Please design the length of tray that carries electrical cables between building brackets in dry interiors. Measure from the centre of its underside. Brackets are 41 mm wide and 1.5 m apart, with M6 bolts 36.5 mm either side of centre. Some sites use M8 rod on the centre line, with a full-width bearer. The ends butt against 100 x 50 mm fittings, joined by slotted plates with M6 bolts 11 and 39 mm up each side.

Snap-in cable rings need openings of 65 x 30 mm underneath and 65 x 20 mm in both sides, with 3.5 mm corners, at least every 150 mm. They grip a 1.5 mm edge. Cables weigh up to 0.35 kN/m and drop in through a mouth of at least 70 mm, which mustn't cut them. Each length must fit a 2.4 m van floor. We need 15,000 a year and have little money for tooling.

The rings fix the sheet at 1.5 mm. I use galvanised DX51D strip, its holes made with five plain punches, then folded, because that needs no dedicated line.

The section is a channel with 10 mm inward lips. They stiffen the tops of the cut-away walls and leave an 80 mm mouth, ending in the strip's deburred edge. The 2 mm inside bends avoid crazing along the grain.

Holes repeat every 125 mm. That leaves 60 mm between windows for a 41 mm bracket, and 12 repeats match the bracket spacing. Sixteen repeats make a 2 m length, which fits the van and puts at most one joint in a span.

M6 slots are 7 mm wide and M8 slots 9 mm, all running lengthwise for adjustment. The outermost stop 5 mm from each end, so the pattern continues across a joint. That 5 mm web is weak until a joining plate backs it.

CAD program (build123d, mm):

```python
"""Tray. Lipped channel along x; the origin is the middle of its underside."""

from build123d import *

WIDTH = 100
HEIGHT = 50
LIP = 10  # ends in the strip's own deburred edge, over which the cables are laid in
THICKNESS = 1.5
BEND_RADIUS = 2  # inside; galvanised strip bent along its grain would craze at R1
PITCH = 125
REPEATS = 16
LENGTH = REPEATS * PITCH
WINDOW_LENGTH = 65
WINDOW_RADIUS = 3.5
BASE_WINDOW_WIDTH = 30
BASE_WINDOW_Y = 25
SIDE_WINDOW_HEIGHT = 20
SIDE_WINDOW_Z = 17.5
SLOT_WIDTH = 7
SLOT_MARGIN = 5  # from the end of a repeat to its outermost slots; a splice plate backs this web at a cut end
SHORT_SLOT_LENGTH = 15
BASE_SLOT_Y = 36.5
WALL_SLOT_Z = 11
LONG_SLOT_LENGTH = 33
LONG_SLOT_Z = 39
CENTRE_SLOT_WIDTH = 9
CENTRE_SLOT_LENGTH = 18
SHORT_SLOT_X = (PITCH - SHORT_SLOT_LENGTH) / 2 - SLOT_MARGIN
LONG_SLOT_X = (PITCH - LONG_SLOT_LENGTH) / 2 - SLOT_MARGIN
CENTRE_SLOT_X = (PITCH - CENTRE_SLOT_LENGTH) / 2 - SLOT_MARGIN

with BuildPart() as tray:
    # Base, walls and inward lips
    with BuildSketch(Plane.YZ):
        with Locations((0, HEIGHT / 2)):
            RectangleRounded(WIDTH, HEIGHT, BEND_RADIUS + THICKNESS)
        offset(amount=-THICKNESS, mode=Mode.SUBTRACT)
        with Locations((0, HEIGHT)):
            Rectangle(WIDTH - 2 * LIP, HEIGHT, mode=Mode.SUBTRACT)
    extrude(amount=LENGTH / 2, both=True)

    # Windows and slots in the base
    with BuildSketch(Plane.XY), GridLocations(PITCH, 0, REPEATS, 1):
        with GridLocations(0, 2 * BASE_WINDOW_Y, 1, 2):
            RectangleRounded(WINDOW_LENGTH, BASE_WINDOW_WIDTH, WINDOW_RADIUS)
        with GridLocations(2 * SHORT_SLOT_X, 2 * BASE_SLOT_Y, 2, 2):
            SlotOverall(SHORT_SLOT_LENGTH, SLOT_WIDTH)
        # A pair of centre slots in each repeat
        with GridLocations(2 * CENTRE_SLOT_X, 0, 2, 1):
            SlotOverall(CENTRE_SLOT_LENGTH, CENTRE_SLOT_WIDTH)
    extrude(amount=THICKNESS, mode=Mode.SUBTRACT)

    # Windows and slots through both walls
    with BuildSketch(Plane.XZ), GridLocations(PITCH, 0, REPEATS, 1):
        with Locations((0, SIDE_WINDOW_Z)):
            RectangleRounded(WINDOW_LENGTH, SIDE_WINDOW_HEIGHT, WINDOW_RADIUS)
        with Locations((0, WALL_SLOT_Z)), GridLocations(2 * SHORT_SLOT_X, 0, 2, 1):
            SlotOverall(SHORT_SLOT_LENGTH, SLOT_WIDTH)
        with Locations((0, LONG_SLOT_Z)), GridLocations(LONG_SLOT_X, 0, 3, 1):
            SlotOverall(LONG_SLOT_LENGTH, SLOT_WIDTH)
    extrude(amount=WIDTH / 2, both=True, mode=Mode.SUBTRACT)

result = tray.part
```
